The head of a log grapple hangs from the 40 mm shaft of a hydraulic rotator, and this part joins the two. It is welded upright on the head's 9.53 mm top plate; the shaft has a 21 mm cross hole 31 mm above that plate for a fit bolt with 37 mm washers, and the flats for hose fittings on the shaft begin 63 mm above the plate. Head and log pull down with 7.2 kN at worst while the rotator can twist with 380 N m, and the yearly need is 300.

The cross bolt carries everything. The twist puts 380 / 0.046 = 8.3 kN on each wall, and the weight 3.6 kN, together about 9 kN.

The socket is a ring of S355 bar, 58 mm outside, 40 mm bore and 57 mm high, so it stops 6 mm short of the shaft's flats. Two flats, 52 mm across, give the washers and bolt head a square seat on the round body. They leave 6 mm of wall at the bolt: 9,000 / (21 × 6) = 71 MPa, which S355 takes easily. The bolt pulls up against the top of its hole, where 15.5 mm of ring is left.

The socket is turned and its flats milled first. Bore and cross hole are finished after welding, the cross hole reamed to 21 mm, because the bolt must fit closely or the joint will hammer loose each time the rotator reverses.

The part in build123d (millimetres):

```python
"""Socket."""

from math import radians, tan
from build123d import *

LEAD_IN = 0.8
DRILL_POINT = 118
SHAFT_D = 40
SOCKET, SOCKET_FLATS, CROSS_BOLT_Z = (58, SHAFT_D, 57), (52, 46), 31
SOCKET_BOLT = (20, 85, 30, 12.5, 21, 30.5)
CROSS_HOLE = SOCKET_BOLT[4]
UP = (Align.CENTER, Align.CENTER, Align.MIN)


def land(d, z0, z1, edge=LEAD_IN):
    """A diameter with both edges broken; a negative edge for a bore."""
    return [(d - 2 * edge, z0), (d, z0 + abs(edge)), (d, z1 - abs(edge)), (d - 2 * edge, z1)]


def turned(outside, inside=None, grooves=()):
    """A body about z. Grooves are (root diameter, mouth diameter, middle z, width)."""
    inside = inside or [(0, outside[0][1]), (0, outside[-1][1])]
    with BuildPart() as part:
        with BuildSketch(Plane.XZ):
            Polygon(*[(d / 2, z) for d, z in [*outside, *reversed(inside)]], align=None)
            for root, mouth, z, width in grooves:
                with Locations(((root + mouth) / 4, z)):
                    Rectangle(abs(mouth - root) / 2, width, mode=Mode.SUBTRACT)
        revolve(axis=Axis.Z)
    return part.part


def ring_lines(outside, bore, length, edge=LEAD_IN):
    return land(outside, 0, length, edge), land(bore, 0, length, -edge)


def ring(*sizes):
    return turned(*ring_lines(*sizes))


def hole(at, along, d, depth):
    return {"at": tuple(at), "along": tuple(Vector(along).normalized()), "d": d, "depth": depth}


def with_flats(body, across, z, height):
    """The body with two flats that face +x and -x."""
    with BuildPart() as part:
        add(body)
        with Locations((across, 0, z), (-across, 0, z)):
            Box(across, 2 * across, height, mode=Mode.SUBTRACT)
    return part.part


SOCKET_HOLES = [hole((SOCKET_FLATS[0] / 2, 0, CROSS_BOLT_Z), (-1, 0, 0), CROSS_HOLE, SOCKET[0])]
body = with_flats(ring(*SOCKET), SOCKET_FLATS[0], CROSS_BOLT_Z, SOCKET_FLATS[1])
holes = SOCKET_HOLES

with BuildPart() as part:
    add(body)
    for h in holes:
        mouth = Plane(h["at"], z_dir=h["along"])
        with Locations(mouth):
            tip = 0 if h.get("flat") else h["d"] / 2 / tan(radians(DRILL_POINT / 2))
            add(turned([(h["d"], 0), (h["d"], h["depth"])], [(0, 0), (0, h["depth"] + tip)]), mode=Mode.SUBTRACT)
            if "tap" in h:
                Cylinder(h["tap"] / 2, h["tap_depth"], align=UP, mode=Mode.SUBTRACT)

result = part.part
```
